- A carriage hangs from wheels that run inside a slotted rail. This part reaches up through the slot and joins the wheels' axle to the carriage's top plate.
- Datum: the plate's top face, under the middle of the slot.
- Axle: 8 mm, across the rail, 32 mm up.
- Rail: underside 14 mm up, slot 16 mm wide, inner ceiling 49 mm up.
- On the axle, a 4 mm spacer bears on each side of this part, 2 mm from the slot's middle.
- Plate: two M6 screws, 8.5 mm either side of the axle's line, 20 mm to the rear. Their heads lie under the rail.
- Load: 170 N pulling the plate down.
- Wet; must not drop the carriage. 40 a year.

The spacers set the upright's thickness at 4 mm, which leaves 6 mm of slot free on each side. The part is a simple L of stainless 304, laser-cut and bent to a 5 mm inside radius. Stainless needs no coating that the axle or the slot's edges could rub off.

The load hangs 20 mm from the screws and bends the foot there. The foot is 34 mm wide, less two 6.6 mm holes: 170 × 20 / (20.8 × 4² / 6) = 61 MPa, less than a third of what 304 bears before it yields. Aluminium of this thickness would bend nearly three times as far.

The upright ends at 43 mm, with 7 mm of metal over the axle and 6 mm of air under the rail's ceiling. The axle's hole is left out of the laser-cut blank, since a reamer would only follow it. It is drilled and reamed to 8 mm after bending, 32 mm from the foot's underside, so the bend can't shift its height.

The part in build123d (millimetres):

```python
"""Wheel hanger. Stands on the top plate and reaches up through the rail's slot."""

from build123d import *

UP = (0, 0, 1)
RIGHT = (1, 0, 0)
REAR = (0, 1, 0)
SIDES = (-1, 1)
CUT = Mode.SUBTRACT
CLEAR = {3: 3.4, 4: 4.5, 5: 5.5, 6: 6.6, 8: 9, 10: 11}  # ISO 273 clearance holes
BEND_R = 2
B608 = (8, 22, 7)
RAIL_Z = 208
RAIL_LIP = 3
TOP_Z = 194
HANGER_W = 34
HANGER_T = 4
HANGER_R = 5
HANGER_FOOT = 30
HANGER_BOLT = (8.5, 20)
LOAD_D = 30
AXLE_Z = RAIL_Z + RAIL_LIP + LOAD_D / 2


def facing(x, y, z, way=UP, side=None):
    """A place whose z points along way."""
    return Plane((x, y, z), side or (REAR if abs(way[0]) == 1 else RIGHT), way).location


def disc(d, z0, z1, mode=Mode.ADD):
    with Locations((0, 0, (z0 + z1) / 2)):
        Cylinder(d / 2, abs(z1 - z0), mode=mode)


def holes(spots, way, d, depth):
    """Holes from the spots, on a face that looks along way."""
    with Locations(*[facing(*spot, way) for spot in spots]):
        disc(d, -depth, 0, CUT)


def folded(plane, points, t, length, r=BEND_R):
    """A strip of thickness t folded along the mid-line through points, and extruded by length."""
    with BuildSketch(plane) as section:
        with BuildLine():
            FilletPolyline(*points, radius=r + t / 2)
        trace(line_width=t)
    extrude(section.sketch, amount=length, dir=plane.z_dir)


def round_corners(part, t, r, where=lambda point: True):
    """Rounds the corners of a sheet's outline."""
    fillet([e for e in part.edges().filter_by(GeomType.LINE) if abs(e.length - t) < 1e-4 and where(e.center())], r)


rise = AXLE_Z - TOP_Z
with BuildPart() as hanger:
    folded(Plane.YZ.offset(-HANGER_W / 2), [(0, rise + 11), (0, HANGER_T / 2), (HANGER_FOOT, HANGER_T / 2)], HANGER_T, HANGER_W, HANGER_R)
    round_corners(hanger, HANGER_T, 4)
    holes([(s * HANGER_BOLT[0], HANGER_BOLT[1], HANGER_T) for s in SIDES], UP, CLEAR[6], HANGER_T)
    holes([(0, HANGER_T / 2, rise)], REAR, B608[0], HANGER_T)

result = hanger.part
```
